- In a lamp switch, a pulley swings 115° (anticlockwise, seen from above) and back. This part must turn a wheel below it by 90° on the way out and slip over it on the way back.
- Heights from the pulley's underside, downwards. Both turn on one 3 mm post.
- The pulley has a peg for this part: 1.5 mm diameter, 1.2 mm long, at 7.6 mm radius.
- The wheel has four teeth on its upper face, out to 6.5 mm radius: low ground at 1.85, crests at 1.05 from 6 mm radius outwards, each with one steep face. The edge of that face falls evenly towards the hub: it is at 1.13 at 5.6 mm radius and at 1.56 at 3.4 mm. Its hub, 5.6 mm across, rises to 0.2.
- Torque to pass on: about 10 N·mm.
- The housing round it is 20 mm across.
- 10,000 cycles, dry, no lubrication planned; 500,000 pieces a year.

With 0.2 mm between hub and pulley there is no room for a pivoted pawl with its own spring. One strip of 0.15 mm spring steel does both jobs, stamped and bent in a progressive die. The flat part lies against the pulley, with a 3.25 mm hole for the post and a 1.7 mm hole for the peg, so it turns with the pulley.

A finger 2.2 mm wide bends down 2 mm over a length of about 6 mm, and sits 1.7 mm down on the low ground between the teeth. It pushes at a mean radius of 4.5 mm: 10 N·mm is 2.2 N. Even as a strut with a free end, the strip would carry about 8 N before buckling.

On the way back each tooth lifts it by up to 1.85 - 1.13 = 0.72 mm, which adds 3 × 206,000 × 0.72 × 0.15 / (2 × 6.15²) = 880 MPa. At 0.25 mm thickness that would be over 1,450 MPa. The finger must be bent further than it sits, so that it drops behind the tooth. Bent down only 1.7 mm, it would just touch the low ground, without preload, so the die bends it down 2 mm. Those 0.3 mm add 370 MPa, which makes 1,250 MPa in all. Hardened strip of 1,700 MPa tensile strength bears that; at 0.25 mm thickness it would be 2,080 MPa.

The model, in CadQuery:

```python
"""Pawl, drawn free, as the die bends it. In the switch the wheel presses its finger up by the preload.

The post's axis is z, pointing up. z = 0 is the underside of the flat part, 0.15 below the pulley's underside.
"""

import math

import cadquery as cq

BLOCK_R = 15.45
BORE = 3.25
PEG_R = 7.6
PEG_HOLE = 1.7
LEAF_BEND = 0.9
PAWL_T, PAWL_IN, PAWL_OUT, PAWL_ROOT, PAWL_DROP = 0.15, 3.4, 5.6, 6.2, 1.7
PAWL_PRELOAD = 0.3  # the finger is bent down so much further than it sits
PAWL_PLAN = [(0, PAWL_OUT, 0.2), (0, PAWL_IN, 0.2), (6.7, PAWL_IN, 0.3), (6.7, 2.7, 0.3), (-2.7, 2.7, 2), (-2.7, -2.7, 2),
             (9, -2.7, 1), (9, 2.5, 1), (7.3, PAWL_OUT, 0.5)]
PAWL_SIDE = [(0.05, -PAWL_DROP - PAWL_PRELOAD), (PAWL_ROOT, 0, LEAF_BEND), (PAWL_ROOT + 0.3, 0)]


def plan(points):
    """A tall block with a closed outline through (x, y, corner radius)."""
    block = cq.Workplane("XY").polyline([p[:2] for p in points]).close().extrude(BLOCK_R, both=True)
    for x, y, radius in points:
        block = block.edges(cq.selectors.NearestToPointSelector((x, y, 0))).fillet(radius)
    return block


def strip(side_view, t, width, inner):
    """A bent strip, from y = inner outwards: a slope up to a flat root at z = 0, thickened by t upwards."""
    (x0, z0), (x1, z1, bend), (x2, z2) = side_view
    slope = math.atan2(z1 - z0, x1 - x0)
    sin, cos = math.sin(slope), math.cos(slope)
    xc, zc = x1 + bend * math.tan(slope / 2), z1 - bend  # centre of the bend
    return (
        cq.Workplane("XZ", origin=(0, inner, 0))
        .moveTo(x0, z0)
        .lineTo(xc - bend * sin, zc + bend * cos)
        .tangentArcPoint((xc, z1), relative=False)
        .lineTo(x2, z2)
        .lineTo(x2, z2 + t)
        .lineTo(xc, z1 + t)
        .tangentArcPoint((xc - (bend + t) * sin, zc + (bend + t) * cos), relative=False)
        .lineTo(x0 - t * sin, z0 + t * cos)
        .close()
        .extrude(-width)
    )


def leaf_spring(outline, side_view, t, inner):
    """A flat foot with one leaf bent out of it, beyond y = inner."""
    window = (
        cq.Workplane("XY")
        .box(BLOCK_R, BLOCK_R, 1, centered=(False, False, True))
        .translate((side_view[-1][0] - BLOCK_R, inner, 0))
    )
    return (
        cq.Workplane("XY")
        .box(4 * BLOCK_R, 4 * BLOCK_R, t, centered=(True, True, False))
        .cut(window)
        .union(strip(side_view, t, BLOCK_R, inner))
        .intersect(plan(outline))
    )


pawl = leaf_spring(PAWL_PLAN, PAWL_SIDE, PAWL_T, PAWL_IN - 0.35)
pawl = pawl.cut(cq.Workplane("XY").circle(BORE / 2).extrude(1, both=True))
pawl = pawl.cut(cq.Workplane("XY").center(PEG_R, 0).circle(PEG_HOLE / 2).extrude(1, both=True))

result = pawl
```
